Hollow axle for the turning platform of a small camera head, 200 a year.

- Datum: the lower face of its ball bearing, upward positive; mm.
- Bearing: 17 x 26 x 5. The inner ring is 19.9 outside, and nothing that turns may touch the outer one. The spindle must be held in it both up and down.
- Below the bearing: a 23.5 bore, closed by a floor at -5. A fixed rubber grommet in the floor's middle, 10 across, reaches up to -4.
- Above it: a fixed ring with a 23.6 bore, and screw heads up to 7.7 at radii from 15.3.
- On top, at 14: a circuit board and the platform, held by three M3 screws from above at radius 11.5, 120° apart.
- Inside: a slip-ring capsule, 8.5 across and 17 long, with leads at both ends.
- Load: 0.1 kg, and the boat's shocks.

Everything is round and concentric, so the spindle is turned from 6061 bar and anodised. The bearing seat is 17.01 mm, a light press in the inner ring. A 19.4 mm shoulder rests on that ring alone.

Below the bearing, a groove 1.3 mm wide and 16.4 mm in diameter takes a snap ring without lugs, which turns freely in the 23.5 mm bore. Shoulder and snap ring together hold the platform both ways.

The flange is 30 mm across and 6 mm thick. It starts at 8 mm, just above the fixed ring's screw heads, and ends at 14 mm under the board. Its three M3 threads run through it, outside the shoulder.

The 8.6 mm bore leaves 0.05 mm round the capsule for adhesive. The spindle is 17 mm long, like the capsule, and stops 2 mm above the floor and 1 mm above the grommet.

CAD program (FreeCAD, mm):

```python
"""Pan spindle. Its z = 0 lies 7 mm below the bearing's lower face."""

import math

import FreeCAD as App
import Part
from FreeCAD import Vector

LEAD_IN = 0.4
CAMERA_BOSS = (21.5, 12)
PAN_BEARING = (17, 26, 5)
SPINDLE_Z, SPINDLE_FLANGE, SPINDLE_BORE, SPINDLE_SCREW_R = (4, 15, 21), 30, 8.6, 11.5
CIRCLIP_GROOVE = (16.4, 1.3)


def round_part(*points):
    """Something round, from its corners (radius, height)."""
    corners = [Vector(r, 0, z) for r, z in points]
    face = Part.Face(Part.makePolygon(corners + corners[:1]))
    return face.revolve(Vector(0, 0, 0), Vector(0, 0, 1), 360)


def ring(radius, angles, z=0):
    return [Vector(radius * math.cos(math.radians(a)), radius * math.sin(math.radians(a)), z) for a in angles]


BEARING_Z = CAMERA_BOSS[1] - PAN_BEARING[2]


def pan_spindle_side():
    (foot, under, top), seat, (groove, width) = SPINDLE_Z, PAN_BEARING[0] / 2 + 0.005, CIRCLIP_GROOVE
    return [(seat - 0.5, foot), (seat, foot + 0.5), (seat, BEARING_Z - width), (groove / 2, BEARING_Z - width), (groove / 2, BEARING_Z), (seat, BEARING_Z), (seat, CAMERA_BOSS[1]),
            (seat + 1.2, CAMERA_BOSS[1]), (seat + 1.2, under), (SPINDLE_FLANGE / 2, under), (SPINDLE_FLANGE / 2, top)]


foot, under, top = SPINDLE_Z
bore = SPINDLE_BORE / 2

# the bore, with a lead-in at both ends, closes the profile
spindle = round_part((bore + LEAD_IN, foot), *pan_spindle_side(), (bore + LEAD_IN, top),
                     (bore, top - LEAD_IN), (bore, foot + LEAD_IN))
screws = [Part.makeCylinder(1.5, top - under, place) for place in ring(SPINDLE_SCREW_R, (90, 210, 330), under)]  # M3

result = spindle.cut(screws)
Part.show(result)
```
